At the outlet end of a 100 mL glass syringe, this part keeps samples, solvents included, away from the steel cap and its adhesive. Take the cap's inner floor as zero. The glass starts at 1 mm, with a 35 mm bore that opens to 36 mm over its first 1.5 mm; the cap's bore round it is 40.8 mm. From the front, an 8 mm threaded shank reaches 0.5 mm in. It carries an outlet cone whose flat head, 6.5 mm across with a 1.8 mm passage, ends at 2.0 mm and presses with 170 N. The plunger's nose must land at 8 mm: its face is 31.2 mm across, and its flank widens at 30° to the axis to 34.7 mm. Pressure is 6.9 bar, or full suction, at 10 to 70 °C. A 31 x 2 mm O-ring serves as second seal. Yearly need: 2,000.

Solvents and a soft seat for the cone point to PTFE, turned from rod.

PTFE measured at 23 °C grows about 0.2 mm on this diameter by 70 °C, so the solid body is 34.7 mm and never strains the glass. Sealing is left to the thin edge of a dish, 35.3 mm across on a 0.5 mm land. It springs into the bore, and pressure pushes it outward. Lip and dish are cut in one holding.

The dish is 2.5 mm deep with 30° flanks, so the plunger's nose fills it. Its floor falls 0.2 mm to the 1.8 mm passage.

The O-ring sits behind the lip in a 31.8 mm groove, squeezed about 19%. A 1 mm rim, 40.2 mm across, is trapped between glass and cap against suction, and has room to grow.

An 8.5 mm pocket clears the shank. It is 1.95 mm deep, so the cone's head dents its floor by 0.05 mm.

CAD program (FreeCAD, mm):

```python
"""Front seal."""

import math

import FreeCAD as App
import Part
from FreeCAD import Vector

BORE = 35
END_D = 40.4
GLUE_D = END_D + 0.4  # flexible epoxy, cured cold; its 0.2 line takes up the small mismatch of 430 steel and glass
SLIP_D = BORE - 0.3  # solid PTFE still clears the bore at 70 C
GROOVE_W, LAND_W = 2.65, 0.5  # the O-ring's groove and the lip's land
NOSE_SLOPE = math.tan(math.radians(30))  # the tip's nose and the dish that takes it
EDGE, RAMP = 0.3, 0.6
CAP_FLOOR = 4
SEAL_L, RIM_D, RIM_L = 10.5, GLUE_D - 0.6, 1  # the rim pads the glass and still clears the cap's bore at 70 C
DISH_L, DISH_FALL = 2.5, 0.2  # the floor falls to the outlet
DISH_D = SLIP_D - 2 * DISH_L * NOSE_SLOPE
SEAL_LIP_D = BORE + 0.3  # the dish's thin edge is sprung into the bore, and pressure adds to its grip
SEAL_GROOVE_D = 31.8
SEAL_GROOVE_AT = 3.5
POCKET_D = 8.5  # its floor is the seat of the cone's head
HUB_SHANK = 5
HUB_GAP = 0.5  # the threaded shank's grip stands this far clear of the cap's outer face, so the thread loads only the seat and can take it up
PASSAGE_D = 1.8
HEAD_L = 1.5
SQUEEZE = 0.05
POCKET_L = HUB_SHANK - HUB_GAP + HEAD_L - SQUEEZE - CAP_FLOOR

floor, land = SEAL_L - DISH_L, SEAL_L - LAND_W
groove_end = SEAL_GROOVE_AT + GROOVE_W
points = [
    (0, RIM_D / 2 - EDGE), (0, POCKET_D / 2 + EDGE), (EDGE, POCKET_D / 2),
    (POCKET_L, POCKET_D / 2), (POCKET_L, PASSAGE_D / 2),
    (floor - DISH_FALL, PASSAGE_D / 2), (floor, DISH_D / 2), (SEAL_L, SLIP_D / 2), (SEAL_L, SEAL_LIP_D / 2),
    (land, SEAL_LIP_D / 2), (land - RAMP, SLIP_D / 2),
    (groove_end, SLIP_D / 2), (groove_end, SEAL_GROOVE_D / 2),
    (SEAL_GROOVE_AT, SEAL_GROOVE_D / 2), (SEAL_GROOVE_AT, SLIP_D / 2),
    (RIM_L, SLIP_D / 2), (RIM_L, RIM_D / 2), (EDGE, RIM_D / 2),
]
section = Part.Face(Part.makePolygon([Vector(x, y, 0) for x, y in points + points[:1]]))
seal = section.revolve(Vector(0, 0, 0), Vector(1, 0, 0), 360)

result = seal
Part.show(result)
```
